This part carries a 410 mm wheel, 160 mm wide, from one side. Take the axle and the wheel's middle plane as datum, with z toward the motor. A plate 232 mm above the axle is held by eight M12 screws at x/z ±80/125, ±125/118, ±135/55 and ±135/−40, and two 12 mm dowels at ±104/25. The spindle's 278 mm flange seats at z 105 with twelve M12 on 254 mm; the motor seats at z 150 with a 164 mm pilot and four M10 on 200 mm at 45°. A gearbox 90 mm square, its corners cut to 58 mm radius, stands at −164/195, turned 58° from x toward z. Cables up to 10.5 mm thick cross under the plate in a row 106 mm wide. The wheel pushes up with 49 kN. Gear oil, 30 mm below the axle, needs sealing and venting. The floor may be wet; 200 a year.

A thick wall, an arch and several bored faces in one piece suit a sand casting in ductile iron at 200 a year. The wall is 50 mm thick. Above the spindle it bends under 49 kN × 125 mm = 6.1 kN·m, about 50 MPa over its 295 mm of full thickness.

The arch clears the tread by 5 mm and reaches to z −70, so the wheel's load line falls inside the bolted top face. Its inside has 1° of draft. A channel 116 mm wide and 14 mm deep takes the cables; it leaves only 5 to 8 mm of iron at the crown, but the arch thickens quickly to both sides, where the screws are.

The outer face is cut back 17 mm along one edge for the gearbox. A face groove holds the spindle's O-ring, and a drilled way with an M8 thread takes a breather 99 mm above the axle.

The part in build123d (millimetres):

```python
"""Bracket."""

import math
from build123d import *

def polar(radius, angle):
    return radius * math.cos(math.radians(angle)), radius * math.sin(math.radians(angle))


def bolt_circle(diameter, count, first=0):
    return [polar(diameter / 2, first + k * 360 / count) for k in range(count)]


PITCH = {3: 0.5, 4: 0.7, 5: 0.8, 6: 1, 8: 1.25, 10: 1.5, 12: 1.75}
TAP_DRILL = {3: 2.5, 4: 3.3, 5: 4.2, 6: 5, 8: 6.8, 10: 8.5, 12: 10.2}
CLEARANCE = {3: 3.4, 4: 4.5, 5: 5.5, 6: 6.6, 8: 9, 10: 11, 12: 13.5}
COUNTERBORE = {5: 9.5, 12: 19}
RUN_OUT = 2.5  # pitches of drilled hole under a blind thread
EDGE_BREAK, CAST_BREAK = 0.5, 1  # on cut edges that a hand or a cable meets; the larger where a cut face runs out into a cast skin
CORD, GROOVE_W, GROOVE_DEEP = 3, 4, 2.3  # O-rings, ISO 3601
SPINDLE_RING = 230
WHEEL_D = 410
AXLE_Z = WHEEL_D / 2
PLATE_Z = 437
BRACKET_BOLTS = [(side * x, y) for side in (-1, 1) for x, y in ((80, -125), (125, -118), (135, -55), (135, 40))]
BRACKET_DOWELS = [(-104, -25), (104, -25)]
BRACKET_DOWEL_DEEP = 16
BRACKET_FACE, BRACKET_HALF, BRACKET_LOW, BRACKET_FOOT = 150, 160, -143, 112
BRACKET_INNER, BRACKET_END, ARCH_R, DRAFT = 100, -70, 210, 1  # the arch over the wheel
BRACKET_TOP = PLATE_Z - AXLE_Z
CHEEK_LOW, CHEEK_HIGH, BRACKET_FILLET = 148, 192, 8
CHANNEL_W, CHANNEL_DEEP, BRACKET_THREAD = 116, 14, 26  # cable way
RELIEF_DEEP, RELIEF_EDGE = 17, [(-134, BRACKET_TOP), (-142, BRACKET_LOW)]  # clears the steering gearbox
SPINDLE_HOLES = bolt_circle(254, 12)
SPINDLE_SINK = 13
MOTOR_HOLES, MOTOR_THREAD = bolt_circle(200, 4, 45), 22  # 180 frame: 4 M10 on PCD 200
MOTOR_PILOT = 164
BREATHER_AT, BREATHER_THREAD, BREATHER_WAY = polar(103, 75), 10, 6  # above the oil, which stands 30 under the axle
SPINDLE_D = 278
SPINDLE_FACE = 105
SPINDLE_GROOVE_D = SPINDLE_RING + CORD
DOWN = (Align.CENTER, Align.CENTER, Align.MAX)


def chamfered(section):
    """The (radius, z) points of a half section, whose corners are (diameter, z) or (diameter, z, chamfer)."""
    corners, points = [Vector(c[0] / 2, c[1]) for c in section], []
    for k, corner in enumerate(corners):
        if len(section[k]) == 2:
            points.append(corner)
        else:
            points += [corner + (other - corner).normalized() * section[k][2] for other in (corners[k - 1], corners[(k + 1) % len(corners)])]
    return [(p.X, p.Y) for p in points]


def half_section(section):
    with BuildSketch(Plane.XZ) as sketch:
        Polygon(*chamfered(section), align=None)
    return sketch.sketch


def face_groove(mean, width, z):
    with BuildSketch(Plane.XY.offset(z)) as sketch:
        Circle((mean + width) / 2)
        Circle((mean - width) / 2, mode=Mode.SUBTRACT)
    return sketch.sketch


def drill(diameter, depth):
    Cylinder(diameter / 2, depth, align=DOWN, mode=Mode.SUBTRACT)


def tap(size, depth):
    """A blind thread, with its run-out."""
    drill(size, depth)
    drill(TAP_DRILL[size], depth + RUN_OUT * PITCH[size])


def ream(diameter, depth):
    """A blind dowel hole, with the drill's run-out."""
    drill(diameter, depth)
    drill(diameter - 0.2, depth + 1)


def counterbore(size, sunk, depth):
    drill(CLEARANCE[size], depth)
    drill(COUNTERBORE[size], sunk)


def break_mouth(diameter):
    Cone(diameter / 2 - EDGE_BREAK, diameter / 2 + EDGE_BREAK, 2 * EDGE_BREAK, align=DOWN, mode=Mode.SUBTRACT)


def from_above(points, z):
    return Locations(*[(x, y, z) for x, y in points])


def bracket_outline(z, top):
    with BuildSketch(Plane.XY.offset(z)) as sketch:
        Polygon((-BRACKET_HALF, top), (-BRACKET_HALF, -5), (-BRACKET_FOOT, BRACKET_LOW), (BRACKET_FOOT, BRACKET_LOW), (BRACKET_HALF, -5), (BRACKET_HALF, top), align=None)
        fillet(sketch.vertices().group_by(Axis.Y)[1], 150)
        fillet(sketch.vertices().group_by(Axis.Y)[0], 20)
    return sketch.sketch


def wheel_room(inner, end):
    """Half section of what the bracket leaves free round the tread."""
    with BuildSketch(Plane.XZ) as sketch:
        Polygon((0, end), (ARCH_R + (inner - end) * math.tan(math.radians(DRAFT)), end), (ARCH_R, inner), (0, inner), align=None)
        fillet(sketch.vertices().group_by(Axis.Y)[-1].sort_by(Axis.X)[-1], BRACKET_FILLET)
    return sketch.sketch


def cheek_slope(inner):
    """Side view of what is left open under the cheeks of the arch."""
    with BuildSketch(Plane.YZ) as sketch:
        Polygon((BRACKET_LOW, inner), (BRACKET_LOW, BRACKET_END - 1), (CHEEK_HIGH, BRACKET_END - 1), (CHEEK_LOW, inner), align=None)
        fillet(sketch.vertices().group_by(Axis.Y)[-1].sort_by(Axis.X)[-1], BRACKET_FILLET)
    return sketch.sketch


length = BRACKET_FACE - BRACKET_END
top_face = Plane((0, BRACKET_TOP, 0), x_dir=(1, 0, 0), z_dir=(0, 1, 0))
with BuildPart() as bracket:
    extrude(bracket_outline(BRACKET_FACE, BRACKET_TOP + 20), length, dir=(0, 0, -1), taper=DRAFT)
    split(bisect_by=top_face, keep=Keep.BOTTOM)
    revolve(wheel_room(BRACKET_INNER, BRACKET_END - 1), Axis.Z, mode=Mode.SUBTRACT)
    extrude(cheek_slope(BRACKET_INNER), 2 * BRACKET_HALF, both=True, mode=Mode.SUBTRACT)
    with BuildSketch(Plane.XY.offset(BRACKET_FACE)):
        Polygon(*RELIEF_EDGE, (-BRACKET_HALF - 1, BRACKET_LOW), (-BRACKET_HALF - 1, BRACKET_TOP), align=None)
    extrude(amount=RELIEF_DEEP, dir=(0, 0, -1), mode=Mode.SUBTRACT)
    with Locations(top_face):
        Box(CHANNEL_W, 2 * length, CHANNEL_DEEP, align=DOWN, mode=Mode.SUBTRACT)
    relief, face = bracket.faces().filter_by(Plane.XY).sort_by(Axis.Z)[-2:]
    rear_sill = bracket.edges().filter_by(Axis.X).group_by(Axis.Z)[0].sort_by_distance((0, BRACKET_TOP, BRACKET_END))[0]
    chamfer([*face.edges(), relief.edges().sort_by(Axis.X)[0], rear_sill], CAST_BREAK)
    with Locations(top_face):
        with Locations(*BRACKET_BOLTS):
            tap(12, BRACKET_THREAD)
        with Locations(*BRACKET_DOWELS):
            ream(12, BRACKET_DOWEL_DEEP)
    revolve(half_section([(0, BRACKET_INNER), (SPINDLE_D, BRACKET_INNER), (SPINDLE_D, SPINDLE_FACE), (MOTOR_PILOT, SPINDLE_FACE), (MOTOR_PILOT, BRACKET_FACE - 1.5), (MOTOR_PILOT + 3, BRACKET_FACE), (0, BRACKET_FACE)]),
            Axis.Z, mode=Mode.SUBTRACT)
    extrude(face_groove(SPINDLE_GROOVE_D, GROOVE_W, SPINDLE_FACE), GROOVE_DEEP, mode=Mode.SUBTRACT)
    with from_above(SPINDLE_HOLES, BRACKET_FACE):
        counterbore(12, SPINDLE_SINK, BRACKET_FACE - BRACKET_INNER)
        break_mouth(COUNTERBORE[12])
    with from_above(MOTOR_HOLES, BRACKET_FACE):
        tap(10, MOTOR_THREAD)
    with from_above([BREATHER_AT], BRACKET_FACE):
        tap(8, BREATHER_THREAD)
        drill(BREATHER_WAY, BRACKET_FACE - BRACKET_INNER)

result = bracket.part
```
